Design one beam that serves in four places on a 135 kg (estimated) transformer: on both sides of its upper and lower yokes. It squeezes the yoke's sheets, and it is the foot below and the lifting point above.

Measure along the yoke from its middle, and outward from the 1 mm liner on its side.

- Yoke: 280 long, 90 high. The beam starts level with its coil-side edge.
- M10 tie rods between upper and lower beams: ±200 along, 23 out.
- On the side away from the coils, also 23 out: M10 foot bolts or M8 cleat bolts at ±166, an M10 lifting eye at 70, and an M8 bolt for small brackets or the core's earth strip at 0, which below is needed on the coil side.
- The yoke must not touch the rails under the feet.
- The cabinet frame stands 44 mm out from the liner.

Two eyes lift the unit. Indoors, 40 °C. Quantity: 1,200 a year.

A channel gives this beam its three working faces: a web against the yoke, a flange for the tie rods and a flange for feet, eyes and cleats. I saw 100 × 40 × 5 S235 channel to 440 mm, drill it and zinc plate it.

- **Height 100 mm:** it covers the 90 mm yoke and stands 10 mm beyond it, so the unit rests on the flanges and the core stays clear of the rails.
- **Flange 40 mm:** 4 mm remain to the cabinet frame.
- **Squeezing bolts:** 11 mm holes in the web at ±200 lie 60 mm beyond the yoke's ends, so no sheet has to be drilled.
- **Outer flange:** 11 mm holes at ±166 and 70. The 9 mm hole in the middle goes through both flanges, so one pattern suits upper and lower places.

Strength is enough for lifting. An eye lifts 135 × 9.81 / 2 = 662 N. It pulls on the flange 18 mm from the web: 662 × 18 = 11.9 N m. If 40 mm of the flange's length takes this, with 167 mm³, the stress is about 70 N/mm². That is for an upright pull. Sling legs at 45° also draw each eye inward with 662 N, about 25 mm above the middle of the flange's thickness: up to 16.6 N m more, 28.5 N m in all, and about 170 N/mm². S235 yields at 235 N/mm², so the flange holds, but the legs must not slope further than 45° from upright.

CAD program (FreeCAD, mm):

```python
"""Transformer clamp."""

import FreeCAD as App
import Part
from FreeCAD import Vector

REAR, UP, DOWN = Vector(0, 1, 0), Vector(0, 0, 1), Vector(0, 0, -1)
BOTH = (-1, 1)
CLEAR = {3: 3.4, 4: 4.5, 5: 5.5, 6: 6.6, 8: 9, 10: 11, 12: 13.5}
COMP_CHANNEL, COMP_CLAMP_L, COMP_GAUGE = (100, 40, 5), 440, 23
COMP_LIMB_Y = 95
COMP_LIMB = 90
COMP_YOKE_L = 2 * COMP_LIMB_Y + COMP_LIMB
COMP_TIE_Y, COMP_EYE_Y = 200, 70
PRIMARY_BUILD = (6, 14)
SERIES_BUILD = (28, 36)
LEAD_T = 2
CLEAT_Y = (COMP_YOKE_L / 2 + PRIMARY_BUILD[1] + LEAD_T, COMP_YOKE_L / 2 + SERIES_BUILD[1])
COMP_FOOT_Y = sum(CLEAT_Y) / 2


def drill(shape, d, depth, points, way=UP):
    for p in points:
        shape = shape.cut(Part.makeCylinder(d / 2, depth, Vector(*p), way))
    return shape


def rolled_channel(section, length):
    """Along x about the middle of its web's back, with the flanges toward +y."""
    height, flange, wall = section
    outside = Part.makeBox(length, flange, height, Vector(-length / 2, 0, -height / 2))
    inside = Part.makeBox(length, flange - wall, height - 2 * wall, Vector(-length / 2, wall, wall - height / 2))
    return outside.cut(inside)


def make_transformer_clamp():
    """The flange toward -z faces the coils."""
    height, _, wall = COMP_CHANNEL
    clamp = rolled_channel(COMP_CHANNEL, COMP_CLAMP_L)
    clamp = drill(clamp, CLEAR[10], wall, [(s * COMP_TIE_Y, 0, 0) for s in BOTH], REAR)
    clamp = drill(clamp, CLEAR[10], wall, [(s * COMP_TIE_Y, COMP_GAUGE, -height / 2) for s in BOTH])
    clamp = drill(clamp, CLEAR[10], wall, [(x, COMP_GAUGE, height / 2) for x in (-COMP_FOOT_Y, COMP_EYE_Y, COMP_FOOT_Y)], DOWN)
    clamp = drill(clamp, CLEAR[8], height, [(0, COMP_GAUGE, -height / 2)])  # for a lead bracket or the earth strip
    return clamp


result = make_transformer_clamp()
Part.show(result)
```
